This is the upper of two plates that clamp the four arms of a spraying drone. We need 2,500 a year. Datum: the aircraft's centre.

- Four arm seats lie under it on the 45° diagonals. Each takes M3 bolts at 96 and 125 mm from the centre, 24.5 mm to either side of the diagonal, and one on the diagonal at 110.5 mm.
- Four upright bars below take M4 screws at x = ±92 and ±109, y = ±32.
- The cover above is held by M3 screws at (±71, 95) and (±107, -23). They must find their thread in this plate.
- The cover's inside limits you to x = ±117, y = ±115 and 137 mm along the diagonals.

At full thrust each arm pushes inward along its diagonal with 1.3 kN, in the plane of the plate. Fitters must reach the plugs on the boards underneath with the plate in place. It is damp inside.

The load lies in the plane, so a flat sheet does the job. I take 2 mm aluminium 6061-T6, laser-cut, tumbled and anodised against the damp. At 2,500 a year a laser needs no blanking tool.

The outline is an octagon, 228 x 224 mm, with its corner flats 134 mm from the centre. That leaves about 3 mm to the cover all round.

Hands need the middle open, so one large cross-shaped opening reaches to x = ±100 and y = ±98. The plate becomes a ring, wide at the seats and 14 mm at its narrowest. There each side carries 1.3 kN / √2 = 0.92 kN, and 920 / (14 x 2) = 33 MPa of direct stress. That is little for the metal, but a thin strip in compression can buckle first. The front and rear sides are the longest, with 142 mm between the outer seat bolts. Taken as 14 mm wide all the way, with I = 14 x 2³ / 12 = 9.3 mm⁴ and both ends clamped on the seats, such a side buckles at 4π² x 69,000 x 9.3 / 142² = 1.26 kN. That is 1.4 times its load, so 2 mm is enough, but the sheet must not get thinner or these sides narrower. The opening's corners are rounded to 6 mm.

Bolt holes are 3.4 mm for M3 and 4.5 mm for M4. A 2 mm sheet is too thin for a good M3 thread, so the four cover holes take pressed-in clinch nuts. The shank of an M3 clinch nut can measure 4.22 mm, which is 0.02 mm too much for a 4.2 mm hole, so these holes are 4.25 mm, +0.08/-0, measured after anodising.

The part in build123d (millimetres):

```python
"""Upper plate."""

import math
from build123d import *

CUT = Mode.SUBTRACT
BOTH = (1, -1)
M3_CLEAR, M4_CLEAR = 3.4, 4.5
INNER_FROM = 88
COVER_SCREWS = [(side * x, y) for x, y in ((71, 95), (107, -23)) for side in BOTH]
PLATE_T = 2
PLATE_X, PLATE_Y, PLATE_CORNER = 114, 112, 134
SEAT_LEN = 45
SEAT_BOLT = 24.5
SEAT_HOLES = [(x, side * SEAT_BOLT) for x in (8, SEAT_LEN - 8) for side in BOTH]
SEAT_KEY = (SEAT_LEN / 2, 0)
WEB_X, WEB_Y, WEB_PITCH = 100.5, 32, 17
MOUNT_HOLES = [(WEB_X + i * WEB_PITCH / 2, j * WEB_Y) for i in BOTH for j in BOTH]


def outline(points, plane=Plane.XZ):
    """A closed outline on a plane; a third number rounds that corner."""
    clockwise = sum(a[0] * b[1] - a[1] * b[0] for a, b in zip(points, points[1:] + points[:1])) < 0
    with BuildSketch(plane) as sketch:
        Polygon(*[p[:2] for p in (points[::-1] if clockwise else points)], align=None)
        for u, v, radius in (p for p in points if len(p) == 3):
            fillet(sketch.vertices().sort_by_distance((u, v, 0))[0], radius)
    return sketch.sketch


def across_x(half):
    """An outline that is symmetric about its first axis."""
    return half + [(p[0], -p[1], *p[2:]) for p in reversed(half)]


def across_y(half):
    """An outline that is symmetric about its second axis."""
    return half + [(-p[0], *p[1:]) for p in reversed(half)]


def four_ways(quarter):
    return across_x(across_y(quarter))


SEAT_BOLTS, KEY_BOLTS = ([tuple((Rot(Z=45 + 90 * k) * Pos(INNER_FROM + x, y)).position)[:2] for k in range(4) for x, y in holes] for holes in (SEAT_HOLES, [SEAT_KEY]))
MOUNT_BOLTS = [(side * x, y) for side in BOTH for x, y in MOUNT_HOLES]


def core_plate():
    diagonal = PLATE_CORNER * math.sqrt(2)
    with BuildSketch() as plate:
        add(outline(four_ways([(PLATE_X, diagonal - PLATE_X, 4), (diagonal - PLATE_Y, PLATE_Y, 4)]), Plane.XY))
        with Locations(*SEAT_BOLTS, *KEY_BOLTS):
            Circle(M3_CLEAR / 2, mode=CUT)
        with Locations(*MOUNT_BOLTS):
            Circle(M4_CLEAR / 2, mode=CUT)
    return plate.sketch


with BuildPart() as plate:
    with BuildSketch():
        add(core_plate())
        add(outline(four_ways([(100, 22, 6), (84, 22, 6), (30, 76, 6), (30, 98, 6)]), Plane.XY), mode=CUT)  # hands reach the plugs here
        with Locations(*COVER_SCREWS):
            Circle(4.25 / 2, mode=CUT)  # M3 clinch nuts; +0.08/-0 after anodising
    extrude(amount=PLATE_T)

result = plate.part
```
